Two motors stand side by side on a shelf behind a robot's shin, 60 mm apart between axes, and each turns a ball screw that pulls or pushes with up to 2,470 N. The shelf's top is z = 0; it has a 34 mm bore at least 6 mm deep and four M4 screws on a 46 mm circle. The body between shelf and encoder holds a stator of 50.08 × 24 mm from z = 20 up, shrunk in, and a bearing pair 26 mm across from z = 0 to 16. The pair must be clamped from below by a ring threaded M28 × 1. The encoder's cap sits at z = 60 with three M2 screws on 54.5 mm. Eight a year.

With the neighbour 60 mm away, the body can be 59.5 mm across, which leaves 0.5 mm between the two and a 4.75 mm wall round the stator. That wall also has to take the M2 threads. 6061 carries the motor's heat off.

The screw's thrust goes both ways. Upward, the bearing pair pushes on a shoulder with a 22 mm bore, whose edge is chamfered by 0.5 mm, and the bearing's own edge by 0.3 mm: 2,470 N on the 91 mm² where they meet is 27 MPa. Downward, it pushes on the clamp ring, whose thread is cut inside the 34 mm pilot. So the pilot both centres the motor and holds the bearing.

The stator's seat is bored from the top and the bearing's from below. Round the bearing the metal stays solid up to z = 19 mm, deep enough for four M4 threads of 9 mm.

The part in CadQuery (millimetres):

```python
"""Ankle motor housing."""

import cadquery as cq

PITCH = {2: 0.4, 4: 0.7}
LEAD_IN = 0.5
SPIGOT_PLAY = 0.04  # comes off the spigot

OD = 59.5
STATOR = 50
SHOULDER = 22
PILOT = 34
SEAT, WIDE = 26, 16
MOTOR_HIGH = 60
THRUST = 16
STATOR_AT = 20
LOCK_RING = 5.5
LOCK_PITCH = 1
RING, Z_BEARING = SEAT + 2, THRUST - WIDE  # the lock ring's thread, and the face that it clamps
Z_PILOT = Z_BEARING - LOCK_RING - 0.5


def tapped(places, m, depth, way=1):
    """A blind thread, with its core hole three pitches deeper."""
    thread = places.circle(m / 2).extrude(way * depth)
    core_hole = places.circle((m - PITCH[m]) / 2).extrude(way * (depth + 3 * PITCH[m]))
    return thread.union(core_hole)


r, seat, pilot, core, thread_end = STATOR / 2, SEAT / 2 - 0.005, (PILOT - SPIGOT_PLAY) / 2, (RING - LOCK_PITCH) / 2, Z_BEARING - 1
ring, outer, shoulder = RING / 2, OD / 2, SHOULDER / 2
c = LEAD_IN
c_step = 0.3  # the stator's step is only 1 high
c_seat = 0.3 * (core - seat)
seat_end = thread_end + 2 * LOCK_PITCH

body = (
    cq.Workplane("XZ")
    .polyline([
        # spigot and flange face
        (ring, Z_PILOT + c), (ring + c, Z_PILOT),
        (pilot - c, Z_PILOT), (pilot, Z_PILOT + c),
        (pilot, 0),
        (outer - c, 0), (outer, c),
        # rim
        (outer, MOTOR_HIGH - c), (outer - c, MOTOR_HIGH),
        (r + c, MOTOR_HIGH), (r, MOTOR_HIGH - c),
        # stator seat
        (r, STATOR_AT),
        (r - 1.5 + c_step, STATOR_AT), (r - 1.5, STATOR_AT - c_step),
        (r - 1.5, STATOR_AT - 1),
        # bearing shoulder and seat
        (shoulder + c, STATOR_AT - 1), (shoulder, STATOR_AT - 1 - c),
        (shoulder, THRUST + c), (shoulder + c, THRUST),
        (seat, THRUST),
        (seat, seat_end + c_seat), (seat + c_seat, seat_end),
        # lock ring's thread
        (core, seat_end), (core, thread_end), (ring, thread_end),
    ])
    .close()
    .revolve(360, (0, 0, 0), (0, 1, 0))
)

screws = cq.Workplane("XY").polarArray(46 / 2, 45, 360, 4)
lid_screws = cq.Workplane("XY", origin=(0, 0, MOTOR_HIGH)).polarArray((OD - 5) / 2, 90, 360, 3)

result = body.cut(tapped(screws, 4, 9)).cut(tapped(lid_screws, 2, 6, way=-1))
```
